The control electronics of a survey boat hang between two deck rails, under a removable lid. Design the floor and sides of their housing; separate end walls close it, 282 mm apart. 80 a year.

- Datum: lid's underside, boat's centreline, outer face of the aft end wall (y = 0).
- Rail flanges begin 288 mm from the centreline; a crossbeam stands at y = 305.
- Foam gasket, 10 x 10 mm, squeezed to 6 mm.
- Four lid latches, at y = -2 and 286, hook under the housing with cams 20 mm wide that reach in to x = ±255. Each pulls up to 160 N.
- Four brackets, welded to the housing's sides at y = 24 to 27 and 255 to 258, hang it from the rails.
- A board on six supports: x = 0 and ±80, y = 27 and 177.
- M4 studs at (-222, -98, 113, 217; y 117), (-225, -111, -93, 1, 19, 113; y 217), (143, 213; y 188), (108, 162; y 36).
- Devices up to 57 mm tall with their sockets, and cables looping over them.
- No leaks in salt spray.

The latches pull on the housing itself, so it needs a rim that serves both gasket and cams. One folded sheet gives floor, sides and the rim along them, without a seam at the bottom. I use 2 mm 5052-H32, which folds at a 2 mm inside radius and welds to the end walls.

The trough is 480 mm wide and 132 mm deep, which leaves room for cables above the tallest device. Its flanges lie 6 mm under the lid and reach out to x = ±262. The gasket takes the flat from 242 to 252 mm, and the cams get 7 mm of grip under the outer edge. That still clears the rails by 26 mm.

The cams lie across both ends of the trough. The flanges therefore run 20 mm beyond each end, stopping 3 mm short of the crossbeam.

The floor has fourteen 4 mm holes for pressed studs and six of 4.2 mm for clinched standoffs, both of which close their holes.

The model, in FreeCAD:

```python
"""Control box. x to starboard, y forward, z up; the lid's underside lies at z = 548, and the aft end wall's outer face at y = 1168."""

import math

import FreeCAD as App
import Part
from FreeCAD import Vector


def tand(a):
    return math.tan(math.radians(a))


SIDES = (-1, 1)  # port, starboard
CLINCH_D = 4.2  # hole for an M3 clinch standoff
BEND_R = {2: 2, 3: 4, 4: 5}  # inside radius for each sheet
FRAME_Z = 548
RAIL_X = 313
RAIL_W = 25
RAIL_T = 4
SKIN_T = 2
LATCH_REACH = 13
LATCH_X = RAIL_X - RAIL_W - LATCH_REACH
SPACER_T = 4
BOX_X, BOX_FLOOR_Z, BOX_LIP = 240, 410, 20
RAIL_UNDER = FRAME_Z - RAIL_T
BOX_TOP, BOX_RIM_X = RAIL_UNDER - SPACER_T + SKIN_T, LATCH_X - LATCH_REACH
BOX_Y = {"payload": (510, 890), "control": (1168, 1450)}
UNITS = {  # box, x, y, length, width, height
    "Sonar processor": ("payload", -55, 700, 290, 220, 100),
    "Survey computer": ("payload", 170, 700, 110, 170, 55),
    "Vehicle computer": ("control", -160, 1285, 110, 90, 45),
    "Positioning receiver": ("control", 165, 1285, 90, 70, 28),
    "Converter 24 V": ("control", -168, 1385, 100, 50, 24),
    "Converter 12 V": ("control", -46, 1385, 80, 50, 24),
    "Ethernet switch": ("control", 66, 1385, 80, 50, 24),
    "Drive contactor": ("control", 178, 1356, 56, 40, 44),
    "Leak probe": ("control", 135, 1204, 40, 24, 8),
    "Payload probe": ("payload", 170, 550, 40, 24, 8),
}
UNIT_EAR = 7
BOARD_L = 170
BOARD_SPAN = (-90, 70)
BOARD_Y = 1280
BOARD_INSET = 5
BOARD_HOLES = [(x * (BOARD_L / 2 - BOARD_INSET), edge - way * BOARD_INSET) for x in (-1, 0, 1) for edge, way in zip(BOARD_SPAN, (-1, 1))]


def setback(angle, t):
    """From the outside corner of a bend to the start of its radius."""
    return (BEND_R[t] + t) * tand(abs(angle) / 2)


def bend(centre, r, a0, a1):
    """Start, middle and end of an arc in the XZ plane, from angle a0 to a1."""
    return [centre + Vector(r * math.cos(math.radians(a)), 0, r * math.sin(math.radians(a))) for a in (a0, (a0 + a1) / 2, a1)]


def line(a, b):
    return Part.LineSegment(a, b).toShape()


def unit_studs(name):
    _, x, y, length, width, _ = UNITS[name]
    rows = (-width / 3, width / 3) if width > 100 else (0,)
    if name == "Survey computer":
        return [(x + dx, y + s * (width / 2 + UNIT_EAR)) for s in SIDES for dx in (-length / 3, length / 3)]
    return [(x + s * (length / 2 + UNIT_EAR), y + dy) for s in SIDES for dy in rows]


name = "control"

t, back, (aft, fore) = SKIN_T, setback(90, SKIN_T), BOX_Y[name]
holes = [(x, y, 4) for unit, size in UNITS.items() if size[0] == name for x, y in unit_studs(unit)]
holes += [(x, BOARD_Y + y, CLINCH_D) for x, y in BOARD_HOLES]
start, height = BOX_X - t + back, BOX_TOP - BOX_FLOOR_Z - 2 * back

# section of the starboard half: floor, wall and the bends at its foot and head
foot = Vector(BOX_X - back, aft, BOX_FLOOR_Z + back)
head = Vector(start, aft, BOX_FLOOR_Z + back + height)
foot_out = bend(foot, BEND_R[t] + t, -90, 0)
head_in = bend(head, BEND_R[t], 180, 90)
head_out = bend(head, BEND_R[t] + t, 90, 180)
foot_in = bend(foot, BEND_R[t], 0, -90)
under = Vector(0, aft, BOX_FLOOR_Z)
over = Vector(0, aft, BOX_FLOOR_Z + t)
section = Part.Wire([
    line(under, foot_out[0]),
    Part.Arc(*foot_out).toShape(),
    line(foot_out[2], head_in[0]),
    Part.Arc(*head_in).toShape(),
    line(head_in[2], head_out[0]),
    Part.Arc(*head_out).toShape(),
    line(head_out[2], foot_in[0]),
    Part.Arc(*foot_in).toShape(),
    line(foot_in[2], over),
    line(over, under),
])
half = Part.Face(section).extrude(Vector(0, fore - aft, 0))

flange = Part.makeBox(BOX_RIM_X - start, fore - aft + 2 * BOX_LIP, t, Vector(start, aft - BOX_LIP, BOX_TOP - t))
corners = [e for e in flange.Edges if e.CenterOfMass.x > BOX_RIM_X - 0.01 and abs(e.Length - t) < 0.01]
flange = flange.makeFillet(4, corners)

half = half.fuse(flange)
box = half.fuse(half.mirror(Vector(0, 0, 0), Vector(1, 0, 0))).removeSplitter()
box = box.cut([Part.makeCylinder(d / 2, t + 2, Vector(x, y, BOX_FLOOR_Z - 1)) for x, y, d in holes])

result = box
Part.show(result)
```
